Upper equipment deck of a small indoor robot, 200 a year. Coordinates in mm from the centre of its four pillars, x across and y rearward.

- Pillars clamp it from both sides with M6 studs at (±45,±92).
- Two lidars, 55.6 square, centred at (±94,−78), fixed from below by M2.5 screws on a 43 mm square. They look forward and sideways through slots in the shell, so their height must hold.
- Two scanner brackets: M3 at (±17.5,−111.2) and (±42.5,−111.2).
- Computer, 100 × 80, centred at (0,20), on pressed M3 standoffs, 4.2 in body, at (±45,−15) and (±45,55). It is warm and needs air from below.
- Cable bushings for 25 mm holes at (0,−84), (0,92), (75,35).
- The shell narrows here: about 150 inside at the sides.

The lidars and scanners need width at the front; behind them there is only the computer. So the outline is a coffin shape: 248 wide across the lidars, tapering to 144 at the rear, with all corners rounded by 12. It ends 124 ahead of centre and 112 behind, clear of the shell all round.

I use 3 mm 5052 sheet, laser-cut. The units on it weigh only a few hundred grams, and the M3 threads for the scanner brackets get one diameter of depth.

The lidars sit directly on the sheet, with 2.9 mm holes for their screws, so nothing but the deck's own flatness comes between the pillars and the beam height. A 66 × 50 opening under the computer lets air up to it, and leaves its four standoffs on solid metal.

CAD program (CadQuery, mm):

```python
"""Lidar deck."""

import math

import cadquery as cq


def four(x, y):
    return [(i * x, j * y) for i in (-1, 1) for j in (-1, 1)]


GROMMET_HOLE = 25  # hole in the panel
LIDAR_HOLES = 43
COMPUTER_HOLES = (45, 35)
SCANNER = (16, 7, 20)
SCANNER_TAPS = (4.5, 13.5)
STANDOFF_D = 4.2
DECK_T = 3
CLEAR = {2.5: 2.9, 3: 3.4, 4: 4.5, 5: 5.5, 6: 6.6}  # ISO 273, medium
PILLAR_AT = (45, 92)
LIDAR_AT, LIDAR_DECK_NOSE, LIDAR_DECK_REAR, COMPUTER_AT = (94, -78), (66, -124), (72, 112), (0, 20)
LIDAR_GROMMETS = {"front": (0, -84), "rear": (0, 92), "side": (75, 35)}
SCANNER_X, SCANNER_WALL, SCANNER_BACK, SCANNER_DIP = 68, -143.5, 25, 18  # the beam crosses the wall at this y, so far from the lenses
SCANNER_SCREWS = [(-16, 0), (-41, 0)]


def around(at, offsets):
    return [(at[0] + x, at[1] + y) for x, y in offsets]


def sides(points):
    """Points of the left side (+x), then their mirror images."""
    return [(side * x, y) for side in (1, -1) for x, y in points]


SCANNER_MIDDLE_Y = SCANNER_WALL + (SCANNER_BACK + sum(SCANNER_TAPS) / 2) * math.cos(math.radians(SCANNER_DIP))
SCANNER_WEB_X = SCANNER_X - (SCANNER[0] + DECK_T) / 2
PILLARS = four(*PILLAR_AT)
LIDARS = sides([LIDAR_AT])
LIDAR_SCREWS = [xy for at in LIDARS for xy in around(at, four(LIDAR_HOLES / 2, LIDAR_HOLES / 2))]
LIDAR_STANDOFFS = around(COMPUTER_AT, four(*COMPUTER_HOLES))
LIDAR_DECK_TAPS = {3: sides(around((SCANNER_WEB_X, round(SCANNER_MIDDLE_Y, 2)), SCANNER_SCREWS))}


def holes(*groups):
    """Cylinders of (diameter, points), to be taken out of a plate."""
    cylinders = cq.Workplane("XY")
    for d, points in groups:
        cylinders = cylinders.pushPoints(points).circle(d / 2).extrude(DECK_T)
    return cylinders


half = [LIDAR_DECK_NOSE, *around(LIDAR_AT, [(30, -30), (30, 35)]), LIDAR_DECK_REAR]

# air for the computer
window = (
    cq.Workplane("XY")
    .center(*COMPUTER_AT)
    .rect(66, 50)
    .extrude(DECK_T)
    .edges("|Z")
    .fillet(8)
)

deck = (
    cq.Workplane("XY")
    .polyline([*half, *[(-x, y) for x, y in reversed(half)]])
    .close()
    .extrude(DECK_T)
    .edges("|Z")
    .fillet(12)
    .cut(window)
    .cut(holes(*LIDAR_DECK_TAPS.items(), (CLEAR[6], PILLARS), (CLEAR[2.5], LIDAR_SCREWS), (STANDOFF_D, LIDAR_STANDOFFS), (GROMMET_HOLE, list(LIDAR_GROMMETS.values()))))
)

result = deck
```
